- Keeps two circuit boards apart in a small satellite's stack, and higher up the top board off the frame above it, at each of four M3 threaded rods.
- The stack fills 85 mm between two frames. It holds three 1.6 mm boards, a 0.5 mm shim, two 15.2 mm spacers and two of these, all on each rod.
- Board holes are 3.2 mm, with plated rings that pass ground and heat into the spacer.
- The battery clamps on the lower board stand 23.2 mm high and must clear the board above.
- Board edges come within 4.35 mm of the rod's axis.
- A nut at the top clamps the column, which sees launch vibration, then vacuum.
- Forty a year.

The length follows from the column: (85 - 0.5 - 3 × 1.6) / 2 - 15.2 = 24.65 mm. That clears the battery clamps by 1.45 mm.

It is a plain tube, drilled and parted from bright 6061-T6 bar. Aluminium conducts both ground and heat, and it stays bare because an anodised end would insulate. The 3.2 mm bore slides over the M3 rod.

The outside is 4.5 mm, which keeps the whole end face on the board, even where the edge is 4.35 mm from the axis. Both outer edges are broken by 0.2 mm, so that no burr there cuts into the plated ring. The bore's edges are drawn sharp, and drilling and parting leave burrs on them too: these must be taken off with a countersink, by 0.1 mm at most, before the spacer goes on its rod. The shim takes up the column's summed errors, so the length needs no grinding.

The part in CadQuery (millimetres):

```python
"""Long spacer."""

import cadquery as cq

FLOOR_Z, DECK_Z = 6, 106  # underside of the bottom frame, top of the top frame
BOTTOM_T, TOP_T = 7, 8  # thickness of these two frames
BAY_Z0, BAY_Z1 = FLOOR_Z + BOTTOM_T, DECK_Z - TOP_T
M2 = 2
M2_5 = 2.5
M3 = 3
M4 = 4
CLEAR = {M2: 2.2, M2_5: 2.7, M3: 3.2, M4: 4.2}
BOARD_T = 1.6
SPACER_D, SHORT_SPACER = 4.5, 15.2
SHIM_T = 0.5
LONG_SPACER = round((BAY_Z1 - BAY_Z0 - SHIM_T - 3 * BOARD_T) / 2 - SHORT_SPACER, 2)
EDGE_BREAK = 0.2
length = LONG_SPACER
bore = CLEAR[M3]

tube = (
    cq.Workplane("XY")
    .circle(SPACER_D / 2)
    .extrude(length)
    .edges("%CIRCLE")
    .chamfer(EDGE_BREAK)
    .faces(">Z")
    .workplane()
    .hole(bore)
)

result = tube
```
